It fixes a lift motor to the end of a drone's boom. Datum: motor axis and the boom's centre plane; x outward, heights up, mm.

- Boom: square tube, 20 outside and 18 inside, ending at x=-29.5. A 4.75 sleeve with an M3 bolt crosses it at x=-70.5, height 5.
- The motor sits at height 0: four M3 threads, 4 deep, on a 25 circle at 45° to the boom, screwed from below with M3 × 8. Its 4 mm shaft stands 0.5 below the seat.
- Above height 9.5 the motor's 46 mm bell spins.
- Three 3 mm leads leave the motor at x=-21.5, height 5.7, and go into the tube.
- A cap with a 34.1 spigot, 2.5 long, is pressed in from below.
- 44 N thrust up, 1.25 N m torque.
- Outdoors, low mass.
- 300 a year.

One milled 6061-T6 piece joins tube and motor. At 300 a year, a casting tool wouldn't pay.

A 17.7 mm square plug, 47 mm long, is bonded into the tube with 0.15 mm of glue on each side and cross-bolted. A lead-in at its end keeps the glue from being scraped off. An 11 mm channel, open at the top, takes the leads from the motor through the plug. The flange that covers the tube's end stays 3.1 mm clear of the spinning bell.

The 42 mm seat is hollowed from below by a 34 mm pocket, which saves mass and takes the cap. Its floor is 4.5 mm, so an M3 × 8 screw enters the motor by 3.5 mm and can't reach the end of the 4 mm thread. A 9 mm hole clears the shaft's end.

Where the neck meets the seat, 44 N × 22 mm gives about 5 MPa.

The model, in CadQuery:

```python
"""Motor mount."""

import math
import cadquery as cq

MOTOR_R = 432.5
M3_CLOSE = 3.2
TUBE = 20
FRONT_TUBE = (105, 403)
PLUG, PLUG_L, PLUG_LEAD_IN, PLUG_BOLT, BOLT_Z = 17.7, 47, 0.8, 41, 5  # a 0.15 bond line in the tube
CHANNEL_W, CHANNEL_FLOOR, CHANNEL_R = 11, -5, 3.5
FLANGE_L, MOUNT_RAMP = 4, 4
MOUNT_D, MOUNT_FLOOR, MOUNT_POCKET_D, SHAFT_ROOM_D = 42, 4.5, 34, 9
CRUSH_D = 4.8
MOTOR_PCD = 25
MOTOR_SCREWS = [(MOTOR_PCD / 2 * math.cos(a), MOTOR_PCD / 2 * math.sin(a)) for a in map(math.radians, range(45, 360, 90))]


def boom_plug(shoulder, end):
    """The square plug that is bonded into a tube, with a lead-in at its end."""
    return (
        cq.Workplane("XY")
        .box(abs(end - shoulder), PLUG, PLUG)
        .faces("<X").edges().chamfer(PLUG_LEAD_IN)
        .translate(((shoulder + end) / 2, 0, 0))
    )


def mount_plan(start):
    return (
        cq.Workplane("XY")
        .circle(MOUNT_D / 2).extrude(TUBE / 2, both=True)
        .union(cq.Workplane("XY").box(-start, TUBE, TUBE).translate((start / 2, 0, 0)))
        .edges("|Z and (not <X) and (not >X)").fillet(10)
    )


def channel(start, end):
    """The way for the motor's leads."""
    return (
        cq.Workplane("XY", origin=((start + end) / 2, 0, CHANNEL_FLOOR))
        .rect(end - start, CHANNEL_W).extrude(TUBE)
        .edges("|Z").fillet(CHANNEL_R)
    )


def make_motor_mount():
    shoulder = FRONT_TUBE[1] - MOTOR_R
    flange = shoulder + FLANGE_L

    # the flange, with a ramp down to the motor's seat
    side = (
        cq.Workplane("XZ")
        .polyline([
            (shoulder, -TUBE / 2), (MOUNT_D, -TUBE / 2), (MOUNT_D, 0), (flange + MOUNT_RAMP, 0),
            (flange, MOUNT_RAMP), (flange, TUBE / 2), (shoulder, TUBE / 2),
        ])
        .close()
        .extrude(MOUNT_D, both=True)
    )
    pocket = cq.Workplane("XY", origin=(0, 0, -MOUNT_FLOOR)).circle(MOUNT_POCKET_D / 2).extrude(-TUBE)
    bolt = (
        cq.Workplane("XZ")
        .center(shoulder - PLUG_BOLT, BOLT_Z)
        .circle(CRUSH_D / 2).extrude(TUBE / 2, both=True)
    )

    return (
        mount_plan(shoulder)
        .intersect(side)
        .union(boom_plug(shoulder, shoulder - PLUG_L))
        .cut(channel(shoulder - 2 * PLUG_L, -MOUNT_D / 2))
        .cut(pocket)
        .cut(bolt)
        .copyWorkplane(cq.Workplane("XY"))
        .circle(SHAFT_ROOM_D / 2).cutThruAll()
        .copyWorkplane(cq.Workplane("XY"))
        .pushPoints(MOTOR_SCREWS)  # M3 on the motor's 25 mm circle
        .circle(M3_CLOSE / 2).cutThruAll()
    )


result = make_motor_mount()
```
